In a track tensioner, a spring-loaded M6 screw pushes the tail wheel's axle backward, and this part passes the push from screw to axle. Take the axle's centre and the side plate's outer face as datum. The axle's neck is 16 mm thick; its flange sits 16.2 mm from the plate. The screw lies level with the axle, 10 mm from the plate, comes from ahead and needs 12 mm of thread. The next nut bears 29 mm ahead of the axle. The push is 470 N at rest and up to 1.2 kN under hard drive. The part slides 24 mm along the plate. Rivets of the passing track sweep round the axle at a radius of 30 mm. Two are needed a year, for dusty indoor use.

A plain block does this job, so it is sawn from 6061 flat bar, drilled and tapped. For two pieces that beats any shaped part.

It is 16 mm thick, which leaves 0.2 mm under the axle's flange so that it can slide. The bore is 16.1 mm; at 1.2 kN the neck presses on it with 1,200 / (16 × 16) = 4.7 MPa, low for aluminium. Ahead of the axle the block reaches 29 mm, where the nut locks against it. The M6 thread is 14 mm deep, 2 mm more than the screw uses, and its drilled end stays about 4 mm short of the bore.

Behind the axle it ends at 13 mm. With a height of 25 mm its rear corners lie 18 mm from the centre, well inside the rivets' path.

CAD program (build123d, mm):

```python
"""Tension slide."""

from functools import cache
from build123d import *

COARSE = {2: 0.4, 3: 0.5, 4: 0.7, 5: 0.8, 6: 1, 8: 1.25, 10: 1.5}  # ISO metric pitches
RIGHT = (1, 0, 0)
ON, UNDER = (Align.CENTER, Align.CENTER, Align.MIN), (Align.CENTER, Align.CENTER, Align.MAX)


def facing(point, way, x=None):
    """A place at point whose z runs along way."""
    return Location(Plane(point, x_dir=x, z_dir=way))


BAR = 20
SLIDE_T, SLIDE_H, SLIDE_X, NECK_D = 16, 25, (-13, 29), 16  # the tension slide lies on the frame, round the tail axle's neck
SLIDE_THREAD = 12


def drilled(places, d, deep):
    with Locations(*places):
        Cylinder(d / 2, deep, align=UNDER, mode=Mode.SUBTRACT)


def tapped(places, m, deep):
    """Blind threads, drilled three pitches deeper."""
    drilled(places, m, deep)
    drilled(places, m - COARSE[m], deep + 3 * COARSE[m])


@cache
def make_tension_slide():
    with BuildPart() as slide:
        with Locations((sum(SLIDE_X) / 2, 0)):
            Box(SLIDE_X[1] - SLIDE_X[0], SLIDE_H, SLIDE_T, align=ON)
        drilled([Pos(0, 0, SLIDE_T)], NECK_D + 0.1, SLIDE_T)
        tapped([facing((SLIDE_X[1], 0, BAR / 2), RIGHT)], 6, SLIDE_THREAD + 2)
    return slide.part


result = make_tension_slide()
```
